Design the fixed rear face of a small spring-applied brake, against which a friction ring is clamped. Zero is the friction ring's rear face; plus is rearward.

- Friction ring: 43 mm outside, pressed on with 80 N; friction 0.35.
- Supports: three posts, 4.5 mm across, ending at zero, at radius 24.5 mm, 15° and every 120°. An M2.5 screw runs through each.
- A star-shaped hub turns inside the ring, its tips at 16.7 mm radius.
- A turning collar, 32 mm across, starts at +0.5 mm, and its 43 mm rim at +4 mm.
- Four hexagon pillars, 4 mm across flats, stand at radius 29.7 mm, at 22, 112, 202 and 289°.
- An 11.5 × 5 mm plug passes at 310° during assembly, between 22.4 and 29.5 mm radius.
- Flatness matters: the brake's free gap is only 0.2 mm.
- Make 1,000 a year.

The plate is a flat ring, 54 mm across and 1.6 mm thick. Its 35 mm bore is a compromise. It clears the hub's tips by 0.8 mm and the turning collar by 1.5 mm, and it still leaves a rubbing band 4 mm wide under the friction ring. That band takes 80 × 0.35 × 19.5 = 550 N mm, or about 7 N at each screw.

The screw holes lie close to the rim. On a plain circle only 1 mm of metal would remain outside them, so each has a 7 mm round lug, which brings it to 2 mm. The lug at 15° is the tightest spot, next to the pillar at 22°, with about 0.3 mm left. A 13 mm notch lets the plug through.

Mild steel gives the lining a plain, hard-wearing face. The outline is laser-cut, both faces are ground flat to protect the 0.2 mm gap, and a dry phosphate coat slows rust. It must not be oiled, as phosphate usually is: oil on the rubbing band would rob the brake of its grip.

The part in CadQuery (millimetres):

```python
"""Brake plate."""

import math
import cadquery as cq

CLEARANCE = {2: 2.4, 2.5: 2.9, 3: 3.4}


def around(count, first=0):
    return [first + k * 360 / count for k in range(count)]


LEAD_ANGLE = 310
LEAD_WAY_W = 13
LEAD_WAY_R = 22.4
BRAKE_D = 54
BRAKE_SCREW_R = 24.5
BRAKE_SCREW_ANGLES = around(3, 15)
PLATE_BORE_D = 35
PLATE_T = 1.6
PLATE_LUG_D = 7


def polar(r, angle):
    return r * math.cos(math.radians(angle)), r * math.sin(math.radians(angle))


def on_corner(edge, d):
    """The corners where notches or lugs meet the circle d."""
    c = edge.Center()
    return abs(math.hypot(c.x, c.y) - d / 2) < 0.01 and abs(c.y) > 0.01


def lead_notch(inner_r, corner, width=LEAD_WAY_W, length=20):
    """The notch that lets the leads pass, open to the outside."""
    return (
        cq.Workplane("XY")
        .box(length, width, PLATE_T, centered=(False, True, False))
        .edges("|Z")
        .fillet(corner)
        .translate((inner_r, 0, 0))
        .rotate((0, 0, 0), (0, 0, 1), LEAD_ANGLE)
    )


screws = [polar(BRAKE_SCREW_R, a) for a in BRAKE_SCREW_ANGLES]

lugs = cq.Workplane("XY").pushPoints(screws).circle(PLATE_LUG_D / 2).extrude(PLATE_T)
bore = cq.Workplane("XY").circle(PLATE_BORE_D / 2).extrude(PLATE_T)
screw_holes = cq.Workplane("XY").pushPoints(screws).circle(CLEARANCE[2.5] / 2).extrude(PLATE_T)

plate = (
    cq.Workplane("XY")
    .circle(BRAKE_D / 2)
    .extrude(PLATE_T)
    .union(lugs)
    .cut(lead_notch(LEAD_WAY_R, 1))
    .edges("|Z")
    .filter(lambda e: on_corner(e, BRAKE_D))
    .fillet(1)
    .cut(bore)
    .cut(screw_holes)
)

result = plate
```
